We need the piece that closes an SFP cage underneath and latches the module. Measure x from the cage's rear face, y from the middle, z from 3.1 under the board's face.

The shell's walls have outer faces at y ±7.25 and lower edges at z 4.0. Its underside is open from x 15.3 to 42.38. There two sills begin, 6.0 apart, running to the mouth at x 48.7; they can take a forward push. Clasps 2.2 wide slope out to y ±7.62, top edges at z 6.3, at x 18.1, 27.6 and 40.7. Shell legs with 1.7 shoulders pass at x 17.5, 27.5, 37.5 (y -7.125) and 22.5, 32.5 (y 7.125).

Earth holes in the board: x 17.5, y -1.45 and 3.95.

The module slides at z 3.55 and can lift 0.4. Its post, a triangle of 2.65 by 2.6 that points to the rear, 0.65 high, has its flat front at x 46.2. It pulls with 90 N and must press the latch down with 1.5 to 7 N. Yearly need: 1,000,000.

The latch decides the material: it must bend at every insertion and still hold 90 N. Spring-temper phosphor bronze, 0.3 thick, does both, and a progressive die makes the whole floor from it.

The tongue is 5.0 wide, which leaves 0.5 to each sill, and 11.5 long. It rises at 8.4 degrees so that it follows a lifted module; lying flat it would catch only 0.25 of the post. Beside the triangular hole 2.0 of metal remains, so 90 N gives 90 / (2.0 × 0.3) = 150 MPa. Round holes of 1.6 end the slits at the root, and a lip turned down leads the post in.

The floor's front edge butts on the sills. Flaps fold up outside the walls at an inside radius of 0.6, with flared tops to ride over the clasps and windows of 2.3 by 1.6 to catch them. Slots in the folds let the shell's legs through. Two lanced legs, 0.5 wide, go to earth.

CAD program (FreeCAD, mm):

```python
"""Floor."""

import FreeCAD as App
import Part
from FreeCAD import Vector
from math import radians, tan

LENGTH, BORE_W = 48.7, 14.0
T, FLOOR_T = 0.25, 0.3                    # strip of the shell, and spring-temper strip of the floor
FLOOR_R = 0.6                             # inside radius of the folds
SLIT, CORNER = 0.3, 0.15                  # slits, and corners of the cut-outs
LAP = 0.03
LEG_L, STANDOFF = 3.1, 0.15               # under and over the face of the host board
SKIRT_Z = LEG_L + STANDOFF + FLOOR_T      # upper face of the floor, on which the module slides
FLOOR_Z = SKIRT_Z - FLOOR_T / 2           # middle plane of the sheet
WALL_Y = (BORE_W + T) / 2
FLAP_Y = WALL_Y + (T + FLOOR_T) / 2 + LAP
REAR_X = T / 2 + T + LAP
FLOOR_X, FLAP_END, FLAP_TOP = 15.4, 42.35, 7.6
FLARE_H, FLARE_ANGLE = 0.55, 15           # the flaps' lead-in
WINDOW_W, WINDOW_H, WINDOW_R, WINDOW_Z = 2.3, 1.6, 0.4, 5.55
WINDOWS_X = (18.1, 27.6, 40.7)
LEG_SLOTS = {-1: ((16.3, 18.7), (26.3, 28.7), (36.3, 38.7)),
             1: ((18.7, 23.9), (31.1, 33.9))}
SLOT_Y = 6.4                              # room for the legs while the walls spring in
EARTH_X, EARTH_LEGS, EARTH_W = 17.1, (-1.45, 3.95), 0.5       # the floor's legs
LATCH_W, LATCH_L, LATCH_R, LATCH_GAP = 5.0, 11.5, 0.9, 0.5
LATCH_RELIEF = 1.6                        # round holes that end the slits at its root
LATCH_ANGLE = 8.4                         # it rises into the bore, for the 1.5 to 7 N of SFF-8432 on a module lifted to the roof
CATCH, CATCH_W, CATCH_L = 2.35, 3.2, 3.3  # triangular hole, behind the mouth
RAMP_L, RAMP_ANGLE = 1.3, 50              # the lead-in's tip stays under the floor's face
LATCH_X, RAMP_X = LENGTH - LATCH_L, LENGTH - FLOOR_T / 2 - RAMP_L
RAMP_Z = FLOOR_Z + (RAMP_X - LATCH_X) * tan(radians(LATCH_ANGLE))
X, Y, Z = Vector(1, 0, 0), Vector(0, 1, 0), Vector(0, 0, 1)
TONGUE = App.Placement(Vector(LATCH_X, 0, FLOOR_Z), App.Rotation(Y, -LATCH_ANGLE))


def slope(run, angle):
    return run * tan(radians(angle))


def both_sides(*points):
    """The points, and back again with y reversed."""
    return [*points, *[(-y, z) for y, z in reversed(points)]]


def edges_along(shape, axis):
    """Straight edges of the shape that are parallel to the axis."""
    return [e for e in shape.Edges
            if isinstance(e.Curve, Part.Line) and abs(e.Curve.Direction.dot(axis)) > 0.999]


def rounded_box(size, centre, axis, radius):
    """Box about its centre, with rounded edges along the axis."""
    box = Part.makeBox(*size, centre - Vector(*size) * 0.5)
    return box.makeFillet(radius, edges_along(box, axis))


def fold(points, across, radius=FLOOR_R):
    """Sheet that is folded along the points and extruded across them."""
    runs = [(b - a).normalize() for a, b in zip(points, points[1:])]

    # Ends of the straights, with a tangent arc at each corner
    path, headings = [points[0]], [runs[0]]
    for corner, come, go in zip(points[1:-1], runs, runs[1:]):
        bend = come.getAngle(go)
        reach = (radius + FLOOR_T / 2) * tan(bend / 2)
        middle = corner + (go - come).normalize() * (reach * tan(bend / 4))
        path += [corner - come * reach, middle, corner + go * reach]
        headings += [come, come + go, go]
    path.append(points[-1])
    headings.append(runs[-1])

    # Outline, up one face of the sheet and back down the other
    normals = [across.cross(h).normalize() * (FLOOR_T / 2) for h in headings]
    left = [p + n for p, n in zip(path, normals)]
    right = [p - n for p, n in zip(path, normals)][::-1]
    outline = []
    for face, other in ((left, right), (right, left)):
        outline.append(Part.LineSegment(face[0], face[1]))
        for i in range(1, len(face) - 1, 3):
            outline.append(Part.Arc(face[i], face[i + 1], face[i + 2]))
            outline.append(Part.LineSegment(face[i + 2], face[i + 3]))
        outline.append(Part.LineSegment(face[-1], other[0]))
    wire = Part.Wire([c.toShape() for c in outline])
    return Part.Face(wire).extrude(across)


relief = FLOOR_R + FLOOR_T            # from a middle plane to just past the fold

# Channel with flared flaps
side = both_sides((FLAP_Y + slope(FLARE_H, FLARE_ANGLE), FLAP_TOP), (FLAP_Y, FLAP_TOP - FLARE_H), (FLAP_Y, FLOOR_Z))
floor = fold([Vector(FLOOR_X, y, z) for y, z in side], X * (FLAP_END - FLOOR_X))

# Windows for the shell's clasps, and slots for its legs
for x in WINDOWS_X:
    window = rounded_box((WINDOW_W, 2 * (FLAP_Y + FLOOR_T), WINDOW_H), Vector(x, 0, WINDOW_Z), Y, WINDOW_R)
    floor = floor.cut(window)
for s in (-1, 1):
    for start, end in LEG_SLOTS[s]:
        middle = (start + end) / 2
        in_flap = rounded_box(
            (end - start, FLOOR_T + 2 * FLOOR_R, FLOOR_Z + relief),
            Vector(middle, s * FLAP_Y, (FLOOR_Z + relief) / 2), Y, CORNER)
        in_floor = rounded_box(
            (end - start, 2 * (FLAP_Y - SLOT_Y), 2 * FLOOR_T),
            Vector(middle, s * FLAP_Y, FLOOR_Z), Z, CORNER)
        floor = floor.cut(in_flap).cut(in_floor)

# Latch tongue between slits that end in relief holes, its lead-in and its triangular hole
relief_holes = []
for s in (-1, 1):
    centre = Vector(LATCH_X - CORNER, s * (LATCH_W + LATCH_RELIEF) / 2, FLOOR_Z - FLOOR_T)
    hole = Part.makeCylinder(LATCH_RELIEF / 2, 2 * FLOOR_T, centre)
    relief_holes.append(hole.rotated(centre, Z, -45 * s))     # turns the seam into the slit
slits = Part.makeBox(
    2 * (LATCH_L + CORNER), LATCH_W + 2 * LATCH_GAP, 2 * FLOOR_T,
    Vector(LATCH_X - CORNER, -LATCH_W / 2 - LATCH_GAP, FLOOR_Z - FLOOR_T),
)
slits = slits.multiFuse(relief_holes).removeSplitter()
slits = slits.makeFillet(CORNER, [
    e for e in edges_along(slits, Z)
    if e.CenterOfMass.x < LENGTH and abs(abs(e.CenterOfMass.y) - LATCH_W / 2 - LATCH_GAP) < 1e-4
])
catch = Part.Face(Part.makePolygon([
    Vector(LATCH_L - CATCH, -CATCH_W / 2, -FLOOR_T),
    Vector(LATCH_L - CATCH, CATCH_W / 2, -FLOOR_T),
    Vector(LATCH_L - CATCH - CATCH_L, 0, -FLOOR_T),
    Vector(LATCH_L - CATCH, -CATCH_W / 2, -FLOOR_T),
])).extrude(Z * (2 * FLOOR_T))
catch = catch.makeFillet(CORNER, edges_along(catch, Z))
catch.Placement = TONGUE
profile = [(LATCH_X - CORNER, FLOOR_Z), (LATCH_X, FLOOR_Z), (RAMP_X, RAMP_Z),
           (RAMP_X + RAMP_L, RAMP_Z - slope(RAMP_L, RAMP_ANGLE))]
latch = fold([Vector(x, -LATCH_W / 2, z) for x, z in profile], Y * LATCH_W, radius=LATCH_R)
tip = max(latch.Faces, key=lambda f: f.CenterOfMass.x)
latch = latch.makeFillet(WINDOW_R, [e for e in tip.Edges if e.Length < 2 * FLOOR_T])
floor = floor.cut(slits).fuse(latch.cut(catch))

# Earth legs
for y in EARTH_LEGS:
    opening = rounded_box(
        (EARTH_W + 2 * SLIT, relief + FLOOR_Z + SLIT, 2 * FLOOR_T),
        Vector(REAR_X + EARTH_X, y + (relief - FLOOR_Z - SLIT) / 2, FLOOR_Z), Z, CORNER)
    x = REAR_X + EARTH_X - EARTH_W / 2
    leg = fold([Vector(x, y + relief, FLOOR_Z), Vector(x, y, FLOOR_Z), Vector(x, y, 0)], X * EARTH_W)
    foot = min(leg.Faces, key=lambda f: f.CenterOfMass.z)
    leg = leg.makeFillet(CORNER, edges_along(foot, Y))
    floor = floor.cut(opening).fuse(leg)

result = floor.removeSplitter()
Part.show(result)
```
